Two steel hemispheres are welded together at their equator to make a nitrogen bottle for 120 bar. They are 42CrMo4, 115.5 mm in inside radius with a 2 mm wall, and the finished sphere is hardened as one piece. Design the part that lies inside the joint, keeps the two edges from stepping and backs the weld; it stays in the bottle for good. Eight are needed a year.

The ring is fused into the weld and hardened with it, so it is 42CrMo4 like the hemispheres. A plain strip does the job: 8 mm wide and 1 mm thick, rolled soft to a hoop and butt welded. Turning it from solid would waste nearly all of a 231 mm disc.

The outside radius is 115.4 mm, which leaves 0.1 mm to the wall at the equator. That gap also limits the width. At 4 mm from the equator the sphere has drawn in by 4²/(2 × 115.5) = 0.07 mm, and the ring still fits. A 10 mm strip would meet 0.11 mm there and jam before the edges closed. The 8 mm ring has 0.03 mm to spare at its edges, which is only 0.2 mm in the strip's length, and the butt weld can shrink by more. So that weld is dressed flush, and the hoop is then stretched to size on an expander.

The pressure acts on both faces of the ring, so it doesn't load the ring directly. But the ring is fused to the wall and stretches with it. At 120 bar the wall carries 12 × 116.5 / (2 × 2) = 350 MPa in every direction, and the same stretch puts about 0.7 × 350 = 245 MPa round the ring. Hardened 42CrMo4 yields at more than twice that, so 1 mm is enough.

The part in CadQuery (millimetres):

```python
"""Sphere ring. Backs the weld and keeps the two edges from stepping"""

import cadquery as cq

GAS_R = 117.5
GAS_WALL = 2
SPHERE_RING_W, SPHERE_RING_T = 8, 1
SPHERE_RING_R = GAS_R - GAS_WALL - 0.1

radius = SPHERE_RING_R
width = SPHERE_RING_W
thickness = SPHERE_RING_T

result = (
    cq.Workplane("XY", origin=(0, 0, -width / 2))
    .circle(radius)
    .circle(radius - thickness)
    .extrude(width)
)
```
